A shuttle arm is covered by a formed plastic trough, open at the top. This part closes it. Distances are in mm from the arm's root end, and y is across from its centre line.

- The trough's rim is flat, 371 long and 57 wide outside, with walls 2 thick. It is ABS of flame class V-0, and this part must reach V-0 too.
- A 3 mm upright plate, from y = 13 to 16, carries a tray and travels through the top between 2 and 333.
- The finished cover slides on over the arm from the tip, past that plate.
- A metal edge supports the part from below along y = -16 to -14, from 4 to 322.
- Someone may lean a palm on it: 100 N over 50 mm of length.
- Hands and sleeves touch its edges.
- 250 a year.

The cover has to pass the upright plate as it slides on, so the slot is open at the root end. It is 8 mm wide, from y = 10.5 to 18.5, which leaves 2.5 mm each side of the plate. It ends 6 mm short of the tip, and that bridge holds the two strips in line until they are glued to the rim.

The part is flat, so it is routed from ABS V0 sheet without a forming tool. ABS on ABS also bonds well.

The wide strip overhangs its metal support by 24.5 mm up to the slot. A palm of 100 N spread over that gives 100 x 12.3 = 1,230 N mm. On 50 mm of 3 mm sheet, with a section modulus of 75 mm³, that is 16 MPa, under half of what ABS bears. The outer top edges are rounded to 2 mm for hands; the root edge stays square. Hands and sleeves pass over the slot's top edges too. Left square, these would be sharp along 365 mm on each side, so they and the slot's end have a 0.5 mm chamfer.

CAD program (CadQuery, mm):

```python
"""Arm lid. The arm's root end lies at x = 148 and the lid's underside at z = 137; y is measured from the arm's centre line."""

import cadquery as cq

ARM_ROOT = 148
ARM_TIP = 519
ARM_HALF = 28.5
ARM_TOP = 140
LID_T = 3
ARM_EDGE = 2
SLOT_Y0, SLOT_Y1, SLOT_END = 10.5, 18.5, 513
SLOT_EDGE = 0.5


def block(x0, x1, y0, y1, z0, z1):
    return cq.Workplane("XY", origin=(x0, y0, z0)).box(x1 - x0, y1 - y0, z1 - z0, centered=False)


ARM_RIM = ARM_TOP - LID_T

lid = (
    block(ARM_ROOT, ARM_TIP, -ARM_HALF, ARM_HALF, ARM_RIM, ARM_TOP)
    .faces(">Z")
    .edges("not <X")
    .fillet(ARM_EDGE)
    .cut(block(0, SLOT_END, SLOT_Y0, SLOT_Y1, ARM_RIM, ARM_TOP))
)

slot_rim = cq.selectors.BoxSelector(
    (ARM_ROOT, SLOT_Y0 - 1, ARM_TOP - 0.1),
    (ARM_TIP, SLOT_Y1 + 1, ARM_TOP + 0.1),
)
lid = lid.edges(slot_rim).chamfer(SLOT_EDGE)  # hands and sleeves pass over the slot

result = lid
```
